- Guards an air pressure switch on a robot's steel hanger against knocks from elbows and tools.
- Datum: the hanger's flat, upright web.
- Switch: 24 mm wide, 50 mm high, standing 18 mm off the web. Two M5 screws go through it into the web, 10 mm from its top and bottom. They may hold this part too.
- A 20 mm long fitting with a 4 mm hose points down from the switch. A 5 mm lead leaves at the top.
- A bolt head lies 37 mm below the switch; leave it free.
- The switch is read and set from one side with the guard on.
- Screw heads should not stand out.
- Dry hall, wiped daily. 100 a year.

The openings on three sides all run out to the hood's open back, and bosses and wells point the same way, so a mould would need no slides. But 100 a year are too few to pay for a mould, so I sinter it in PA12 with 3 mm walls.

It is 76 mm high, so it covers the fitting as well and still ends 17 mm above the bolt head. Inside it is 26 mm wide, 1 mm clear of the switch on either side. The front bulges from 28 to 31 mm off the web and its edges are rounded, so a knock slides off.

Two 15 mm bosses reach in to the switch's face. The M5 screws clamp hood and switch together through a 3 mm floor in each boss, and their heads sink into 11 mm wells.

An arch, 54 mm long at the web and 13 mm deep, is cut in one side wall to read and set the switch. Slots 12 mm wide in both ends let hose and lead out, so the hood lifts off without unplugging them.

The part in CadQuery (millimetres):

```python
"""Switch hood. Guards the pressure switch and its fitting; the switch is set and seen through the arch. Drawn in its hanger's frame: z points up, the web's face that carries the switch lies at y = -20, and the hood stands out toward -y."""

import cadquery as cq

CLEAR = {3: 3.4, 4: 4.5, 5: 5.5, 6: 6.6, 8: 9, 10: 11, 12: 13.5}
HANGER_Y = -12  # the web's free face
HANGER_THICK = 8
WEB_BACK = HANGER_Y - HANGER_THICK
SWITCH_X, SWITCH_TAP_Z = 204, (163, 193)

SWITCH = dict(wide=24, deep=18, high=50)
HOOD = dict(z0=133, z1=209, wide=32, ends=28, middle=31, corner=5, edge=1.5, wall=3, arch=54, arch_deep=13)
HOOD_SLOT, HOOD_BOSS, HOOD_WELL = 12, 15, 11
HOOD_SEATS = [(SWITCH_X, z) for z in SWITCH_TAP_Z]

h, middle = HOOD, (HOOD["z0"] + HOOD["z1"]) / 2
arch_r = (h["arch"] ** 2 / 4 + h["arch_deep"] ** 2) / (2 * h["arch_deep"])


def hood_block(inset=0):
    """The hood's D, seen along the web, drawn out to its width."""
    low, high, ends = h["z0"] + inset, h["z1"] - inset, WEB_BACK - h["ends"] + inset
    return (
        cq.Workplane("YZ", origin=(SWITCH_X - h["wide"] / 2 + inset, 0, 0))
        .moveTo(ends, high)
        .lineTo(WEB_BACK, high)
        .lineTo(WEB_BACK, low)
        .lineTo(ends, low)
        .threePointArc((WEB_BACK - h["middle"] + inset, middle), (ends, high))
        .close()
        .extrude(h["wide"] - 2 * inset)
        .edges("|X").edges("<Y")
        .fillet(h["corner"] - inset)
    )


hood = hood_block().faces("<X or >X").edges("not >Y").fillet(h["edge"])
hood = hood.cut(hood_block(h["wall"]))

arch = (
    cq.Workplane("YZ", origin=(SWITCH_X, 0, 0))
    .center(WEB_BACK + arch_r - h["arch_deep"], middle)
    .circle(arch_r)
    .extrude(h["wide"])
)
hood = hood.cut(arch)

# slots for the hose and the lead
slots = (
    cq.Workplane("XY", origin=(SWITCH_X, WEB_BACK, h["z0"]))
    .slot2D(SWITCH["deep"] + HOOD_SLOT, HOOD_SLOT, 90)
    .extrude(h["z1"] - h["z0"])
)
hood = hood.cut(slots)

# two bosses bear on the switch
bosses = (
    cq.Workplane("XZ", origin=(0, WEB_BACK - SWITCH["deep"], 0))
    .pushPoints(HOOD_SEATS)
    .circle(HOOD_BOSS / 2)
    .extrude(h["ends"] - SWITCH["deep"])
)
wells = (
    cq.Workplane("XZ", origin=(0, WEB_BACK - SWITCH["deep"] - h["wall"], 0))
    .pushPoints(HOOD_SEATS)
    .circle(HOOD_WELL / 2)
    .extrude(h["middle"])
)
holes = (
    cq.Workplane("XZ", origin=(0, WEB_BACK, 0))
    .pushPoints(HOOD_SEATS)
    .circle(CLEAR[5] / 2)
    .extrude(h["middle"])
)
hood = hood.union(bosses).cut(wells).cut(holes)

result = hood
```
